A robot's head turns on a hollow sleeve, which hangs in two bearings. This part closes the stack at the sleeve's lower end.

- Sleeve: 40 mm outside, 25 mm bore, with three M3 threads on a 33 mm circle in its end face.
- Lower bearing: 40 × 52 × 7 mm. Its face is level with the sleeve's end. Its inner ring reaches out to 44.5 mm, and the outer ring stands still.
- Disc springs higher up push the inner ring down against this part with 280 N, all the time.
- The head's leads hang through the bore, and twist by 60° each way as it turns.
- It must come off from below for service.

1,000 are needed a year.

A washer does this, if its two edges are right. The outside is 44 mm: that gives 2 mm of hold on the inner ring and stays short of the ring's 44.5 mm edge, so it can't rub on anything that stands still. The hole is 26 mm, 1 mm larger than the sleeve's bore, so its edge stands back from the leads.

I cut it by laser from 2 mm stainless 304, which needs no plating. Tumbling then takes off the burrs, which would otherwise wear the leads as they twist. Three 3.4 mm holes match the sleeve's threads.

Only three screws hold the washer, so the springs' force bends it most across a screw hole. On each side of a hole acts a sixth of the force, 46.7 N, with its middle at most 10.5 mm from the line through the hole and the washer's centre. That makes 490 N mm, and the moment halfway between two screws adds 46 N mm. Across the hole 9 − 3.4 = 5.6 mm of section is left, so the bending stress is (490 + 46) / (5.6 × 2² / 6) = 144 MPa. 304 yields at about 205 MPa, so the sheet holds, with a margin of 1.4.

CAD program (CadQuery, mm):

```python
"""Neck retainer."""

import cadquery as cq

THIN = 2
CLEAR = {3: 3.4, 4: 4.5, 5: 5.5, 10: 10.5}  # clearance holes by thread
CHAMFER = 0.5
SLEEVE_BORE = 25
RETAINER_D = 44
RETAINER_PCD = 33

result = (
    cq.Workplane("XY")
    .circle(RETAINER_D / 2)
    .circle(SLEEVE_BORE / 2 + CHAMFER)
    .extrude(THIN)
    .faces(">Z")
    .workplane(origin=(0, 0, THIN))
    .polarArray(RETAINER_PCD / 2, 90, 360, 3)
    .hole(CLEAR[3])
)
```
